Each free-running wheel of a rail vehicle turns on two 6004 ball bearings (20 x 42 x 12 mm) on a fixed 20 mm axle, and an M8 screw in the axle's end clamps their inner rings with up to 16 kN. Something must carry that pull from one inner ring to the other, so that none of it passes through the balls. From the inboard bearing's outer side, the inner rings cover 0 to 12 and 30 to 42 mm; they are about 27 mm in outside diameter, and the wheel's shoulders for the outer rings stand 17.7 mm apart. We need 100 a year, for use in damp air.

A plain ring on the axle does the job, and its length is the size that matters. The gap between the inner rings is 18 mm. As the wheel's shoulders are 17.7 apart, the outboard bearing then stands on this ring alone, with 0.3 mm free under its outer ring, and the screw cannot load the balls sideways.

The bore is 20.2 mm, an easy slide over the axle. The outside is 26 mm, just inside the inner rings' 27, so it touches nothing that turns.

That leaves 210 mm² of section, and 16 kN presses it with 76 MPa, which C45 carries easily. It is turned from bar and faced to length, then oiled against rust.

The part in OpenSCAD (millimetres):

```openscad
// Bearing spacer.

$fn = 96;

wheel_hub = 42;
wheel_bearing = [20, 42, 12];  // 6004
hanger_collar = 26;

eps = 0.01;

module ring(bore, d, z0, z1) {
    translate([0, 0, z0])
        difference() {
            cylinder(d = d, h = z1 - z0);
            translate([0, 0, -eps])
                cylinder(d = bore, h = z1 - z0 + 2 * eps);
        }
}

// Between an idler's inner rings, so that the end screw's pull passes no ball.
module bearing_spacer() {
    bore = wheel_bearing[0];
    width = wheel_bearing[2];
    ring(bore + 0.2, hanger_collar, width, wheel_hub - width);
}

bearing_spacer();
```
